- Keeps the ends of two crane rails in line where they butt. Datum: the joint, and the underside of the rail.
- Each rail end has two tapped M10 holes through its 12 mm web, 30 and 90 mm from the joint and 43 mm up.
- The web is flat from 24 mm up. Screw heads of a rack begin at 66 mm.
- The rails are clamped down 55 mm either side of the joint. The pads and clamps there take the wheel loads and the side loads of up to 4.9 kN, so this part only holds the ends level and flush.
- Slag and dust; fitted on site with hand tools.
- Yearly need: 480.

With clamps close to the joint, this is an aligning strip and no bridge. Flat bar of 30 x 10 mm in S235 does it. It is sawn to 240 mm and drilled, with no other work.

At 43 mm up, the bar covers 28 to 58 mm of the web. That keeps it 4 mm above the fillet at the rail's foot, so it lies flat, and 8 mm below the rack's screw heads.

Four 11 mm holes match the tapped holes at 30 and 90 mm from the joint. The M10 screws enter from one side, and no nut has to be held behind the web. The outer holes leave 30 mm to the bar's ends.

The model, in OpenSCAD:

```openscad
// Fishplate. Ties two lengths of rail by the inner side of their webs.
//
// Origin at the joint, on the web's face, 43 above the rail's underside; x runs along the rail, and z away from the web.

$fn = 96;

CLEAR_10 = 11;  // ISO 273 medium
FISHPLATE = [240, 30, 10];
FISH_SCREWS = [30, 90];
eps = 0.01;

module holes(d, depth, points) {
    for (p = points)
        translate([p[0], p[1], p[2] - eps])
            cylinder(d = d, h = depth + 2 * eps);
}

difference() {
    translate([-FISHPLATE[0] / 2, -FISHPLATE[1] / 2, 0])
        cube(FISHPLATE);
    holes(CLEAR_10, FISHPLATE[2], [for (s = [-1, 1], x = FISH_SCREWS) [s * x, 0, 0]]);
}
```
